Inside the carbon lance of a washing drone, a separate pipe has to carry water at 70 bar and up to 80 °C, so that the carbon sees no pressure; 500 are needed a year. Counting back from the floor of an 8.1 mm socket, 8 mm deep, in the nozzle holder, the inlet fitting has a socket of the same bore, 13 mm deep, whose floor lies 524 mm away, with an 8 × 1.5 mm O-ring in a groove 10.4 mm across, from 515 to 517 mm; its mouth flares to 13.1 mm. The pipe goes in blind from the nozzle end, and the carbon keeps its length while the pipe warms by 60 °C.

One end has to be fixed and the other free, because steel grows by 16e-6 × 522 × 60 = 0.5 mm. The liner is welded into the nozzle holder and slides in the O-ring. At 522 mm long it has 2 mm of end play.

It is stainless 316 tube, 8 × 0.6 mm, sawn to length. Hoop stress at 70 bar is 7 × 7.4 / (2 × 0.6) = 43 MPa, against a yield of 205. The pressure also loads it like a strut with 352 N; even with both ends pinned it would buckle only at about 670 N.

In its groove the O-ring narrows to 7.4 mm, and a square 8 mm end would cut it, out of sight. So that end is turned to a 15° lead-in from 7.2 mm, with both edges rounded. The 0.6 mm wall leaves 0.2 mm of land at the tip. The other end stays square for the weld.

CAD program (CadQuery, mm):

```python
"""Lance liner. Z = 0 is its free end, in the inlet fitting; the floor of the nozzle holder's socket is at Z = 522. LINER holds the places of its two ends along the lance."""

import math
import cadquery as cq

LINER_D, LINER_BORE, LINER = 8, 6.8, (19, 541)
LINER_TIP_D, LINER_TAPER, LINER_TIP_R, LINER_BLEND_R = 7.2, 15, 0.1, 2  # lead-in for the O-ring to ISO 3601-2, both edges rounded, fitted with silicone grease

LINER_L, LINER_LEAD = LINER[1] - LINER[0], (LINER_D - LINER_TIP_D) / 2 / math.tan(math.radians(LINER_TAPER))
LINER_PROFILE = [(LINER_BORE / 2, 0), (LINER_TIP_D / 2, 0), (LINER_D / 2, LINER_LEAD), (LINER_D / 2, LINER_L), (LINER_BORE / 2, LINER_L)]

profile = (
    cq.Sketch()
    .polygon([*LINER_PROFILE, LINER_PROFILE[0]])
    .vertices(cq.selectors.NearestToPointSelector((LINER_TIP_D / 2, 0, 0)))
    .fillet(LINER_TIP_R)
    .reset()
    .vertices(cq.selectors.NearestToPointSelector((LINER_D / 2, LINER_LEAD, 0)))
    .fillet(LINER_BLEND_R)
    .reset()
)

result = cq.Workplane("XZ").placeSketch(profile).revolve(360, (0, 0, 0), (0, 1, 0))
```
